A nylon tube, 28 mm outside and 24 mm inside, leads a hose through a robot's forearm and turns with it by 150° each way, while its rear end has to be guided in a fixed cover. The cover's wall is 8 mm thick with a 32 mm hole, and its inner face is the datum. The tube's end stands about 4 mm inside that face; damp and warmth can push it nearly 5 mm further toward the cover, and castings and sawing scatter it by 3 mm either way. The hose is pushed in from outside and mustn't catch on an edge. One goes in each arm, 400 a year.

The tube must turn and slide here, with no lubrication, so the bush is turned from acetal, which runs well on nylon.

Its outside is 32.08 mm, a light press in the 32 mm hole, and it ends flush with the wall's outer face. A 34 mm collar stops it at the inner face and reaches 12 mm inward. The tube runs in a 28.5 mm bore that goes 4 mm past the datum into the wall. There a ledge narrows to 24 mm, the tube's own bore, which brings the hose roughly in line with the tube across the short gap before it.

From the tube's end to the ledge there are about 8 mm, just enough for the 5 mm of growth and 3 mm of scatter. The collar overlaps the tube by another 8 mm, but the 1 mm chamfer in its mouth guides nothing, so about 4 mm stays engaged when the scatter goes the other way. A 1.5 mm chamfer leads the hose in.

The tube's own end is a second edge, and left square from the saw it would catch the hose: it can sit 0.25 mm off centre and stands up to 11 mm beyond the ledge. The tube's designer is therefore asked for a 1.5 mm chamfer in its bore at this end, which leaves 0.5 mm of the 2 mm wall. Off centre, that mouth still takes in a hose that strays 1.25 mm on its way from the ledge, so over the longest gap the hose may be pushed in up to 6° askew. The model below holds only the bush.

The part in CadQuery (millimetres):

```python
"""Hose bush."""

import cadquery as cq

BUSH_PRESS = 0.08
HOSE_D, HOSE_BORE, HOSE_BUSH_D, HOSE_BUSH_L, HOSE_SUNK = 28, 24, 32, 8, 4  # the tube's outside and bore, the wall's hole and thickness, and how deep in the wall the bush's ledge lies
HOSE_SLIDE = (0.5, 16)


def half_section(profile):
    """The corners (radius, z) of a profile of (diameter, z) or (diameter, z, chamfer)."""
    points, corners = [cq.Vector(p[0] / 2, p[1]) for p in profile], []
    for k, (point, p) in enumerate(zip(points, profile)):
        corners += [point + (other - point).normalized() * p[2] for other in (points[k - 1], points[(k + 1) % len(points)])] if len(p) == 3 else [point]
    return [(corner.x, corner.y) for corner in corners]


def hose_bush_profile(play, depth):
    collar = depth - HOSE_SUNK
    return [
        (HOSE_BORE, -HOSE_BUSH_L, 1.5), (HOSE_BUSH_D + BUSH_PRESS, -HOSE_BUSH_L, 0.5), (HOSE_BUSH_D + BUSH_PRESS, 0), (HOSE_BUSH_D + 2, 0), (HOSE_BUSH_D + 2, collar, 0.8),
        (HOSE_D + play, collar, 1), (HOSE_D + play, -HOSE_SUNK), (HOSE_BORE, -HOSE_SUNK)]


profile = hose_bush_profile(*HOSE_SLIDE)

result = cq.Workplane("XZ").polyline(half_section(profile)).close().revolve(360, (0, 0), (0, 1))
```
